- Ends a lift's stroke: it carries a rubber buffer on a sliding, turning shaft.
- Datum: the inner face of the circlip behind the collar, on the shaft's axis.
- Shaft: Ø20 h7, hardened, with a 3.6 mm hole in its side, 4.5 from the datum.
- Screw for that hole: M5 × 6 with a dog point, which stands 1.25 deep in the shaft.
- Buffer: Ø28 outside, glued on at 9 from the datum.
- Load: 5 kN along the shaft, from buffer to circlip.
- Room: one of the two runs into a bore of Ø33, and nothing may stand out of it.
- Dry, dusty air at the lower one.
- Two in a robot: 40 a year.

The circlip takes the 5 kN; the collar spreads the buffer's push onto it, and the screw only keeps the collar from turning or sliding away from the circlip. That allows a plain ring, turned from 303 stainless bar, which needs no coating at the open end of the shaft.

The outside diameter comes from the screw. With its point 1.25 mm deep in the shaft, its outer end is 10 − 1.25 + 6 = 14.75 mm from the axis. A collar of Ø30 hides it by 0.25 mm and still runs 1.5 mm clear in the Ø33 bore. It also backs the whole Ø28 buffer.

The collar is 9 mm wide, from circlip to buffer. The M5 thread sits in the middle, over the shaft's hole, with 2 mm of metal on each side. The bore is 20.04 mm, so the collar slides on by hand and stands square.

The model, in CadQuery:

```python
"""Stop collar."""

import cadquery as cq

SHAFT_D = 20
COLLAR_D = 30
COLLAR_W = 9

# A plain ring, with its edges broken
collar = (
    cq.Workplane("XY")
    .circle(COLLAR_D / 2)
    .circle((SHAFT_D + 0.04) / 2)
    .extrude(COLLAR_W)
    .faces("<Z or >Z")
    .edges()
    .chamfer(0.3)
)

# M5 set screw
screw_hole = cq.Workplane("YZ", origin=(0, 0, COLLAR_W / 2)).circle(5 / 2).extrude(COLLAR_D)

result = collar.cut(screw_hole)
```
